This part ties a voice coil's winding to the carriage it drives, with four M4 screws on a 25 mm circle, 6 to 6.5 mm deep, round a 6 mm hole. Measured down from the carriage face when closed, a rubber stop 20 mm across meets it at 7 mm, a 41 mm magnet stack stands inside from 8.5 mm down, and a pot of 52.5 mm bore surrounds it from 4.5 mm to a floor at 34.2 mm, with 0.5 mm clearance wanted each side; the winding lies between 4.6 and 32.4 mm, 43.8 mm inside and 51.4 mm outside, over 0.1 mm tape, and its two ends join 1.5 mm leads that leave sideways above the pot. It passes on 100 N and up to 18 W of heat, lands with 2.4 kN, and crosses 1.4 mWb of radial flux at 1,450 mm/s with little drag; make 800 yearly.

Low mass and good heat flow point to aluminium 6061-T6, turned and anodised. The clearances fix a 42 mm bore and a 51.5 mm outside diameter. The end plate is 7 mm thick, from carriage face to stop, and takes the M4 threads.

The winding's groove has a 43.6 mm floor, which leaves a 0.8 mm skirt. The groove is turned while the blank is solid, then the bore. A 0.8 mm foot flange ends 0.9 mm above the pot's floor, room for the stop to squeeze.

An unbroken skirt would be a shorted turn and brake the motion. Eight 0.8 mm slits open it, made by four offset saw cuts that end 0.5 mm below the end plate.

Two arc recesses, 5.5 mm wide and 3 mm deep, lie in the carriage face. One takes the wire joints, through two 1.8 mm holes from the groove; its twin opposite keeps the cup nearly balanced. Radial 1.8 mm holes, 1.9 mm below the face, let the leads out.

The part in build123d (millimetres):

```python
"""Coil holder. Upturned cup that carries the winding and the load."""

import math
from build123d import *

STROKE = 15
OPEN_LENGTH = 56
FACE_Z = OPEN_LENGTH - STROKE  # load face above the base, closed
CLEARANCE = 0.5  # each side of the coil
CENTRE_D, CENTRE_CHAMFER = 6, 0.5
BOLT_CIRCLE, BOLTS = 25, 4
THREAD_D = 4
THREAD_SINK = 4.4
EDGE = 0.3  # usual edge break and lead-in
CORNER_R = 0.4  # turned inside corners
POT_D = 60
POT_BORE = 52.5
SEAT_Z = 6  # the magnet's seat in the pot's floor, above the pot's underside
MAGNET_D = 41
MAGNET_H = 21
POLE_H = 5.5
POLE_Z = SEAT_Z + MAGNET_H
BUMPER_T = 2
BUMPER_SUNK = 0.5
BUMPER_Z = POLE_Z + POLE_H - BUMPER_SUNK
HOLDER_D = POT_BORE - 2 * CLEARANCE
HOLDER_BORE = MAGNET_D + 2 * CLEARANCE
END_PLATE = FACE_Z - BUMPER_Z - BUMPER_T  # rests on the bumper when closed
TOP_FLANGE, FACE_CHAMFER = 4.5, 0.4
GROOVE_L, SKIRT_WALL, FOOT_FLANGE = 28, 0.8, 0.8
GROOVE_D = HOLDER_BORE + 2 * SKIRT_WALL
HOLDER_L = TOP_FLANGE + GROOVE_L + FOOT_FLANGE
SLITS, SLIT_W, SLIT_ROOT = 8, 0.8, END_PLATE + 0.5  # they break the skirt's shorted turn
SLIT_OFFSET = (HOLDER_BORE + SKIRT_WALL) / 2 * math.sin(math.pi / SLITS)  # each saw cut passes the axis so far off, and makes two slits
RECESS_R, RECESS_W, RECESS_DEPTH, RECESS_SPAN, RECESS_EDGE, RECESS_CORNER_R = 21.5, 5.5, 3, 90, 0.2, 0.2
REAR, FRONT = 90, 270  # middles of the terminal recess and of its empty twin
SIDES = (1, -1)  # red lead and start of the winding; black lead and finish
RIM_HOLE_D, RIM_HOLE_SINK, RIM_HOLE_DEPTH, RIM_HOLE_ANGLE = 1.8, 2.8, 1.9, 40
WIRE_HOLE_D, WIRE_HOLE_R, WIRE_HOLE_ANGLE = 1.8, 22.8, 7  # ways for the winding's ends


def polar(r, angle, z=0):
    return Vector(r * math.cos(math.radians(angle)), r * math.sin(math.radians(angle)), z)


def circles(part, d, z):
    """The round edges of diameter d at height z."""
    return [e for e in part.edges().filter_by(GeomType.CIRCLE) if abs(2 * e.radius - d) < 1e-4 and abs(e.arc_center.Z - z) < 1e-4]


def recess_outline(middle, grow=0):
    with BuildSketch(mode=Mode.PRIVATE) as outline:
        SlotArc(Edge.make_circle(RECESS_R, start_angle=middle - RECESS_SPAN / 2, end_angle=middle + RECESS_SPAN / 2), RECESS_W + 2 * grow)
    return outline.sketch


def rim_hole(middle, side):
    """The mouth of a radial hole; its z points outward."""
    angle = middle + side * RIM_HOLE_ANGLE
    return Plane(polar(HOLDER_D / 2, angle, -RIM_HOLE_DEPTH), z_dir=polar(1, angle))


def wire_hole(side, z=0):
    return polar(WIRE_HOLE_R, REAR + side * WIRE_HOLE_ANGLE, z)


with BuildPart() as holder:
    with BuildSketch(Plane.XZ):
        Polygon((CENTRE_D / 2, 0), (CENTRE_D / 2, -END_PLATE), (HOLDER_BORE / 2, -END_PLATE), (HOLDER_BORE / 2, -HOLDER_L),
                (HOLDER_D / 2, -HOLDER_L), (HOLDER_D / 2, 0), align=None)
        with Locations((GROOVE_D / 2, -TOP_FLANGE)):
            Rectangle(HOLDER_D / 2, GROOVE_L, align=(Align.MIN, Align.MAX), mode=Mode.SUBTRACT)
    revolve(axis=Axis.Z)
    chamfer(circles(holder, HOLDER_D, 0), FACE_CHAMFER)
    chamfer(circles(holder, HOLDER_D, -HOLDER_L) + circles(holder, HOLDER_BORE, -HOLDER_L), EDGE)
    chamfer(circles(holder, CENTRE_D, 0), CENTRE_CHAMFER)
    fillet(circles(holder, HOLDER_BORE, -END_PLATE), CORNER_R)
    # Slits up the skirt, under the winding
    with BuildSketch(Plane.XY.offset(-SLIT_ROOT)), PolarLocations(SLIT_OFFSET, SLITS // 2):
        Rectangle(SLIT_W, POT_D)
    extrude(amount=-HOLDER_L, mode=Mode.SUBTRACT)
    # Two arc recesses with blended floors and broken edges
    for middle in (REAR, FRONT):
        extrude(recess_outline(middle), amount=-RECESS_DEPTH, mode=Mode.SUBTRACT)
    fillet(holder.edges().filter_by_position(Axis.Z, -RECESS_DEPTH - EDGE, -RECESS_DEPTH + EDGE), RECESS_CORNER_R)
    load_face = holder.faces().sort_by(Axis.Z)[-1]
    chamfer([e for w in load_face.inner_wires() if len(w.edges()) > 1 for e in w.edges()], RECESS_EDGE)
    # M4 holes for the load, through the end plate
    with PolarLocations(BOLT_CIRCLE / 2, BOLTS):
        CounterSinkHole(THREAD_D / 2, THREAD_SINK / 2, counter_sink_angle=90)
    # Radial lead holes into both recesses
    with Locations(*[rim_hole(middle, side) for middle in (REAR, FRONT) for side in SIDES]):
        CounterSinkHole(RIM_HOLE_D / 2, RIM_HOLE_SINK / 2, HOLDER_D / 2 - RECESS_R, 90)
    # The winding's ends come up into the rear recess
    with Locations(*[wire_hole(side) for side in SIDES]):
        Hole(WIRE_HOLE_D / 2, TOP_FLANGE)

result = holder.part
```
